Breakers, fuses and a motor starter sit behind a sheet-metal cover in a crane-type cabin, and this door gives access to them. The cover's opening is 750 mm wide and 940 mm high. From its lower corner on the hinge side, the main switch's 48 mm knob stands 75 mm in and 800 mm up, and must stay usable with the door shut; its rim ends 9 mm in front of the cover, and its grip, a bar of 12 × 44 mm, 29 mm.

Two weld-on hinges have their axis 26 mm outside the opening and 15 mm in front of the cover, at heights of 70 and 870 mm. A sponge strip, 15 mm wide and 7 mm thick, surrounds the opening and seals at 5 mm. A quarter-turn latch with an M22 body and a 45 mm cam holds the free side. The machine shakes, and dust gets in. Three are required yearly.

A flat sheet is enough. It laps the opening by 20 mm all round, so it measures 790 × 980 mm and covers the whole 15 mm strip. Its hinge edge then ends 6 mm from the hinge axis, where the sockets are welded on.

With 3 mm of S235 it weighs 18 kg. It has no folded rim, and takes the hinge welds without much warping.

The knob comes through a 54 mm hole. Shut, the door lies 5 to 8 mm in front of the cover, so the knob's rim just shows. The 3 mm of play round it lets the hole swing clear as the door opens. But the strip does not close this gap, and a bare hole would let dust in there. So a ring of 7 mm sponge rubber, 46 mm inside and 80 mm outside, is glued behind the hole. It presses on the 48 mm knob by 1 mm all round, and gives by nearly 3 mm on the hinge side as the door swings. It goes on after the hinges are welded and the door is painted, as heat and paint would spoil it.

The latch has a 22.5 mm hole at mid-height, 30 mm inside the opening's free edge. From there the 45 mm cam reaches 15 mm behind the cover and squeezes the strip. One latch holds the long edge, so the seal at the corners should be checked on the first door.

Outline and holes are laser-cut in one go, with 10 mm corners.

The model, in CadQuery:

```python
"""Panel door, seen from outside with the hinges on the left: x to the right, y up, z outward from its inner face.
The origin is the middle of the panel that carries the switchgear: 405 right of the opening's lower corner on the hinge side, and 470 above it."""

import cadquery as cq

ON_PANEL = {"Main switch": ((-330, 330), (90, 120, 100)), "Pump contactor": ((-130, 330), (90, 130, 130)), "Travel inverter": ((220, 300), (180, 330, 190)),
            "Power supply": ((-320, 0), (120, 125, 125)), "Controller": ((30, -40), (360, 140, 120)), "Safety relay": ((-320, -330), (70, 110, 115)),
            "Terminal strip": ((255, -450), (260, 40, 45)), "Circuit breakers": ((-10, 150), (110, 90, 75)), "Branch fuses": ((-320, -170), (80, 70, 70)),
            "Stop contactors": ((40, -330), (90, 80, 110))}

LATCH_D = 22
DOOR_LAP = 20
SWITCH_AT = ON_PANEL["Main switch"][0]
COVER_OPENING = (-405, 345, -470, 470)
PANEL_DOOR_T = 3
PANEL_LATCH = (COVER_OPENING[1] - 30, 0)

x0, x1, y0, y1 = COVER_OPENING

# The 54 hole clears the switch's knob by 3; a sponge rubber ring, 46 x 80 x 7, is glued behind it after welding and painting
result = (
    cq.Workplane("XY")
    .center((x0 + x1) / 2, (y0 + y1) / 2)
    .rect(x1 - x0 + 2 * DOOR_LAP, y1 - y0 + 2 * DOOR_LAP)
    .extrude(PANEL_DOOR_T)
    .edges("|Z")
    .fillet(10)
    .faces(">Z")
    .workplane(origin=(0, 0, 0))
    .pushPoints([SWITCH_AT])
    .hole(54)
    .faces(">Z")
    .workplane(origin=(0, 0, 0))
    .pushPoints([PANEL_LATCH])
    .hole(LATCH_D + 0.5)
)
```
